Needed: 300 nuts a year for a fine hand drive with a stainless M10 × 0.25 spindle that pushes with 40 N and must have no play. The nut sits in an aluminium sleeve. From a step that faces the load side, a 14 mm bore runs 4.5 mm back and then opens to 18 mm; there is room up to 12 mm behind the step. Ahead of the step the bore is 18 mm, and the nut's front face must lie 1.5 mm ahead of it, as the spindle's end stop. The thrust pushes the nut backward. Play is taken up from the rear, after assembly.

Play in a 0.25 mm thread can't be machined away, so the nut has to close on its spindle. Phosphor bronze runs well on stainless steel and springs back when it is squeezed.

The front half is solid: a 16 mm flange, 1.5 thick, and a 13.96 mm seat bonded into the sleeve. The thrust presses the flange against the step, so the bond only stops rotation.

The rear 7 mm is cut by four slits 0.5 mm wide. It ends in a cone that tapers to 11.6 mm, behind an M13 × 0.5 thread. A coned ring screwed on there presses the four fingers inward; at the tip they are 0.8 mm thick and give easily.

Total length is 13 mm, or 52 turns of thread, which averages out pitch errors. Seat, cone and both threads are turned in one chucking, and the nut is then lapped to its own spindle.

The model, in CadQuery:

```python
"""Spindle nut; origin in the middle of its front face, 1.5 mm ahead of the sleeve's step, with +Z to the rear."""

import cadquery as cq

LEAD_IN = 0.3
BOND = 0.04  # off the shaft, for retaining compound
DRIVE_PITCH = 0.25
SPINDLE_THREAD = (10, DRIVE_PITCH)
RING_THREAD = (13, 0.5)
NUT_L, NUT_FLANGE_D, NUT_FLANGE_T, NUT_SEAT_D, NUT_SEAT_END, NUT_THREAD_END = 13, 16, 1.5, 14, 6, 10
NUT_CONE_END_D, NUT_TAPER = 11.6, 0.25
NUT_SLITS, NUT_SLIT_W, NUT_SLIT_L = 4, 0.5, NUT_L - NUT_SEAT_END
SEAT_CHAMFER = 0.2


def relief(thread, shoulder, way):
    """Corners of the relief groove of an outside thread, from its shoulder to its first full turn."""
    d, pitch = thread
    root, width = relief_d(thread), relief_w(thread)
    return [(root, shoulder), (root, shoulder + way * width), (d, shoulder + way * width)]


def relief_d(thread):
    return round(thread[0] - max(1.4 * thread[1], 0.5), 1)


def relief_w(thread):
    return max(2 * thread[1], 1.5)


def cone_d(from_end):
    return NUT_CONE_END_D + NUT_TAPER * from_end


# corners (diameter, station)
corners = [
    (SPINDLE_THREAD[0], 0),
    (NUT_FLANGE_D - 2 * LEAD_IN, 0),
    (NUT_FLANGE_D, LEAD_IN),
    (NUT_FLANGE_D, NUT_FLANGE_T - LEAD_IN),
    (NUT_FLANGE_D - 2 * LEAD_IN, NUT_FLANGE_T),
    (NUT_SEAT_D - BOND, NUT_FLANGE_T),
    (NUT_SEAT_D - BOND, NUT_SEAT_END - SEAT_CHAMFER),
    (NUT_SEAT_D - BOND - 2 * SEAT_CHAMFER, NUT_SEAT_END),
    *relief(RING_THREAD, NUT_SEAT_END, 1),
    (RING_THREAD[0], NUT_THREAD_END - LEAD_IN),
    (cone_d(NUT_L - NUT_THREAD_END), NUT_THREAD_END),
    (cone_d(0), NUT_L),
    (SPINDLE_THREAD[0], NUT_L),
]

nut = (
    cq.Workplane("XZ")
    .polyline([(d / 2, z) for d, z in corners])
    .close()
    .revolve(360, (0, 0, 0), (0, 1, 0))
)

slits = (
    cq.Workplane("XY", origin=(0, 0, NUT_L))
    .polarArray(NUT_CONE_END_D / 2, 0, 360, NUT_SLITS)
    .rect(NUT_CONE_END_D / 2, NUT_SLIT_W)
    .extrude(-NUT_SLIT_L)
)

result = nut.cut(slits)
```
